In a turbomolecular pump's inlet, this part holds the fixed magnets that float the rotor's upper end.

Measure downward from the top of a 0.5 mm shim, which lies on a fixed hub with a 50 mm pad, four M4 threads on a 40 mm circle, and a 32 mm bore from 0.5 to 10 mm. Four SmCo rings, 28 × 21 × 4 mm, sit from 16 to 32 mm. An M20 × 1 nut 6 mm thick clamps them from below. The rotor's own rings round them have a 30 mm bore.

A dry ball bearing, 8 × 16 × 5 mm, sits from 30.5 to 35.5 mm. If power fails it catches the rotor's 7.7 mm pin, whose tip is at 29.5 mm, after 0.15 mm. The rotor's well ends at 41 mm.

Expect up to 65 N downward and 10 N sideways, high vacuum and 80 °C bakes. Yearly need: 400.

Magnets and catching bearing must share one axis, because the pin has only 0.15 mm round it. I therefore turn spigot, magnet seat and bearing seat on one piece. It is 6061, because a magnetic stem would draw the rings' field into itself.

A 50 mm head, 6 mm thick, rests on the shim, with four counterbored holes for the screws. Below it a 31.97 mm spigot centres in the hub. The rings slide on a 20.97 mm stem against a 27 mm shoulder, which stays clear of the rotor's rings.

The stem's seat ends 0.5 mm before the last ring does, so the nut presses on the magnets and not on the stem.

The bearing is pressed into a 15.982 mm bore, and a groove under it takes a snap ring. Behind it a 12 mm bore leaves 2.5 mm above the pin's tip. The stem ends at 38 mm, 3 mm above the well's floor.

The model, in OpenSCAD:

```openscad
// Magnet carrier.

$fn = 96;

PLAY = 0.06;
RACE_FIT = 0.018;
EDGE = 0.5;
ROTOR_Z = 205;
SPIDER_Z = 211;
SPIDER_H = 9.5;
SPIDER_BORE = 32;
SHIM_T = 0.5;  // chosen in steps of 0.05, so that the rings just carry the rotor's 20 N when it is 40 K warmer than the casing
CARRIER_D = 50;
CARRIER_T = 6;
CARRIER_CIRCLE = 40;
CARRIER_SINK_D = 8;
CARRIER_SINK = 4;
INNER_MAGNET = [28, 21];
MAGNET_T = 4;
MAGNETS = 4;
SHOULDER_D = 27;
STEM_END = 22;
STEM_BORE = 12;
STEM_BORE_L = 11;
RACE_Z = 2.5;
NUT_THREAD = 20;
RELIEF_D = 18.6;
RELIEF_W = 2;
CLIP_D = 16.6;
CLIP_GROOVE_W = 1.1;
TOP_BEARING = [8, 16, 5];
CARRIER_Z = SPIDER_Z + SPIDER_H + SHIM_T;
MAGNET_STACK = MAGNETS * MAGNET_T;
CLEAR = 4.5;  // clearance holes for M4 screws
eps = 0.01;

seat = ROTOR_Z - CARRIER_Z;
end = seat - STEM_END;
stem_d = INNER_MAGNET[1] - PLAY / 2;
race_d = TOP_BEARING[1] - RACE_FIT;
clip = end + RACE_Z;
shoulder = end + RACE_Z + TOP_BEARING[2];
relief = seat - MAGNET_STACK + EDGE;

// Point at a distance from a on the way to b.
function toward(a, b, distance) = a + distance * (b - a) / norm(b - a);

// Half section of a round piece from corners [diameter, height]; a third number is a chamfer.
module section(corners) {
    n = len(corners);
    p = [for (c = corners) [c[0] / 2, c[1]]];
    polygon([
        for (i = [0 : n - 1])
            each len(corners[i]) == 3
                ? [toward(p[i], p[(i + n - 1) % n], corners[i][2]),
                   toward(p[i], p[(i + 1) % n], corners[i][2])]
                : [p[i]]
    ]);
}

// Half section of a plain ring.
module band(outside, bore, low, high) {
    section([[bore, low], [outside, low], [outside, high], [bore, high]]);
}

// Four screws on a circle, between the axes.
module four_screws(circle_d) {
    for (a = [45 : 90 : 315])
        rotate([0, 0, a]) translate([circle_d / 2, 0, 0]) children();
}

difference() {
    rotate_extrude() difference() {
        section([
            [0, end + STEM_BORE_L], [STEM_BORE, end + STEM_BORE_L],
            [STEM_BORE, shoulder], [race_d, shoulder], [race_d, end, 0.3],
            [NUT_THREAD, end, 0.7], [NUT_THREAD, relief - RELIEF_W],
            [RELIEF_D, relief - RELIEF_W], [RELIEF_D, relief], [stem_d, relief, 0.2],
            [stem_d, seat], [SHOULDER_D, seat], [SHOULDER_D, -SPIDER_H],
            [SPIDER_BORE - PLAY / 2, -SPIDER_H, EDGE], [SPIDER_BORE - PLAY / 2, 0],
            [CARRIER_D, 0], [CARRIER_D, CARRIER_T, 0.3], [0, CARRIER_T]
        ]);
        band(CLIP_D, STEM_BORE, clip - CLIP_GROOVE_W, clip);
    }
    four_screws(CARRIER_CIRCLE) {
        translate([0, 0, -eps])
            cylinder(d = CLEAR, h = CARRIER_T + 2 * eps);
        translate([0, 0, CARRIER_T - CARRIER_SINK])
            cylinder(d = CARRIER_SINK_D, h = CARRIER_SINK + eps);
    }
}
```
